Six of these go into each product, 18,000 a year. They are the planet wheels of the last reduction stage in a walking aid's hip drive.

Each wheel meshes with a sun of 18 teeth and a fixed ring of 72, module 0.5, 20 degree pressure angle, and runs at 11.25 mm from the main axis. It turns on a needle cage 7 mm long, with 1.5 mm needles on a hardened pin of 4 mm h5. The cage has no outer ring. Between the thrust washer on one side and the output carrier on the other there are 7.4 mm.

At peak output the pin carries 474 N, and sun and ring each push with 237 N. The torque reverses with every step. The wheel turns at up to about 180 rpm on its pin, in grease.

Distance and sun fix the wheel: 2 x 11.25 / 0.5 − 18 = 27 teeth. Each tooth is pushed on one side by the sun and on the other by the ring, so its root bends both ways in every turn. I make the wheel 7 mm wide, which fills the room but for 0.4 mm and matches the cage. The root then sees about 237 / (7 x 0.5 x 0.35) = 190 MPa.

The needles run straight on the bore, which must therefore be as hard as a bearing ring. 16MnCr5, case-hardened to 60 HRC, gives a hard bore and hard flanks over a tough core. The blank is turned and hobbed, and the bore is ground after hardening.

The bore is 7.01 mm, to G6, so that the needles keep 0.005 to 0.019 mm of play. Under the tooth roots 2.6 mm of steel remain. The teeth are cut 0.04 mm thin for backlash, and the bore's edges have 0.2 mm chamfers to let the cage in.

The model, in CadQuery:

```python
"""Slow planet."""

import math
import cadquery as cq


def cos(angle):
    return math.cos(math.radians(angle))


def sin(angle):
    return math.sin(math.radians(angle))


def tan(angle):
    return math.tan(math.radians(angle))


def polar(radius, angle):
    return radius * cos(angle), radius * sin(angle)


MODULE = 0.5
PLANET_TEETH = 27
BACKLASH = 0.04
SLOW_W = 7
PLANET_BORE = 7.01                          # G6: on an h5 pin the 1.5 mm needles run with 0.005 to 0.019 of play


def tooth_flanks(teeth, inner, outer, fatter):
    """Involute flanks in turn round the wheel, each a list of points; a tooth stands on +x."""
    pitch = MODULE * teeth / 2
    base = pitch * cos(20)
    start = max(base, inner)

    def half_angle(radius):
        pressure = math.acos(min(base / radius, 1))
        return math.degrees((math.pi * MODULE / 2 + fatter) / (2 * pitch) + tan(20) - math.radians(20) - math.tan(pressure) + pressure)
    radii = [inner] * (inner < start) + [start + (outer - start) * k / 3 for k in range(4)]
    return [[polar(r, 360 * k / teeth + way * half_angle(r)) for r in radii[::-way]] for k in range(teeth) for way in (-1, 1)]


def toothed(flanks):
    first = flanks[0]
    sketch = cq.Workplane("XY").moveTo(*first[0]).spline(first[1:], includeCurrent=True)
    for flank in flanks[1:]:
        sketch = sketch.lineTo(*flank[0]).spline(flank[1:], includeCurrent=True)
    return sketch.close()


def spur(teeth):
    return toothed(tooth_flanks(teeth, MODULE * (teeth / 2 - 1.25), MODULE * (teeth / 2 + 1), -BACKLASH))


width = SLOW_W

wheel = (
    spur(PLANET_TEETH)
    .extrude(width)
    .faces(">Z")
    .workplane(origin=(0, 0, width))
    .hole(PLANET_BORE)
    .edges("%CIRCLE")
    .chamfer(0.2)
)

result = wheel
```
